Background: on top of a robot's forearm, users connect air and signals for their own tools. This part covers the opening, carries the electrical socket and leaves the air ports free. X runs along the forearm from the elbow joint, Y across it.

Requirements:
- It lies in a recess with a level floor, 3 mm deep at the elbow end and 1.5 mm at the other, from X 74.7 to 203.3 and Y ±28.3, with 5.8 mm corners.
- Seven air ports of 8 mm diameter come up through it at X 100, 107 and so on to 142, alternately at Y 0 and 11. They end 3 mm above the recess's floor. Fittings wider than a port must still seal on it.
- An M16 socket at X 177, Y 0 is clamped by its nut against a 20 mm collar behind.
- M4 threads lie at X 157 and 197, Y ±22. The pair at 157 also holds up a 0.11 kg valve block.
- It must be earthed through its seat.
- Indoors, 1,500 a year.

A flat plate does everything here, so I laser cut it from 4 mm 6061-T6 sheet, 128 by 56 mm with 5.5 mm corners. That leaves 0.3 mm all round in the recess.

At 4 mm it would stand 1 mm above the ports, and a wide fitting would rest on the panel instead of sealing. I therefore mill the part over the ports down to 2.7 mm. The 52 mm field round the socket keeps its full thickness and stands 1.3 mm higher.

At 3 mm the milled part would be level with the ports when bare, but paint adds up to about 0.1 mm, so a wide fitting would rest on the paint and might not seal. At 2.7 mm it lies about 0.2 mm below them when painted.

The port holes are 8.5 mm, which gives 0.25 mm round each port. With the ports staggered, neighbours are 13.0 mm apart, so 4.5 mm of metal stays between the holes. The socket's hole is 16.25 mm and the four screw holes are 4.5 mm.

The top is painted. The underside stays bare, so that the panel is earthed through the forearm.

The part in FreeCAD (millimetres):

```python
"""Port panel."""

import FreeCAD as App
import Part
from FreeCAD import Vector

FORE_Z = 46


def grid(dx, dy, x=0, y=0):
    return [(x + i * dx / 2, y + j * dy / 2) for i, j in ((1, 1), (-1, 1), (-1, -1), (1, -1))]


def block(x0, x1, y0, y1, z0, z1):
    return Part.makeBox(x1 - x0, y1 - y0, z1 - z0, Vector(x0, y0, z0))


def hole(x, y, r):
    return Part.makeCylinder(r, PANEL_T + 2, Vector(x, y, -1))


SOCKET_X, SOCKET_D = 177, 16
PANEL_BACK, PANEL_Y, SOCKET_FIELD = 75, 28, 52  # the socket's field stands proud of the ports
PORT_PROUD = 0.3  # the ports stand this far out of the bare panel, so that its paint stays below them
PANEL_R, PANEL_T, PANEL_Z = 5.5, 4, 43  # its seat and underside stay bare and earth it
PORTS = [(100 + 7 * k, 11 * (k % 2)) for k in range(7)]
PORT_D = 8
CLEARANCE = {2.5: 2.9, 3: 3.4, 4: 4.5, 5: 5.5, 6: 6.6, 8: 9}
PANEL_SCREWS = sorted(grid(40, 44, SOCKET_X))
PORT_HOLE = PORT_D + 0.5

panel = block(PANEL_BACK, SOCKET_X + SOCKET_FIELD / 2, -PANEL_Y, PANEL_Y, 0, PANEL_T)
upright = [e for e in panel.Edges if abs(e.CenterOfMass.z - PANEL_T / 2) < 1e-6]
panel = panel.makeFillet(PANEL_R, upright)
panel = panel.cut(block(PANEL_BACK - 1, SOCKET_X - SOCKET_FIELD / 2, -PANEL_Y - 1, PANEL_Y + 1,
                        FORE_Z - PANEL_Z - PORT_PROUD, PANEL_T + 1))

holes = [hole(x, y, CLEARANCE[4] / 2) for x, y in PANEL_SCREWS]
holes += [hole(x, y, PORT_HOLE / 2) for x, y in PORTS]
holes.append(hole(SOCKET_X, 0, SOCKET_D / 2 + 0.125))
panel = panel.cut(holes)

result = panel.removeSplitter()
Part.show(result)
```
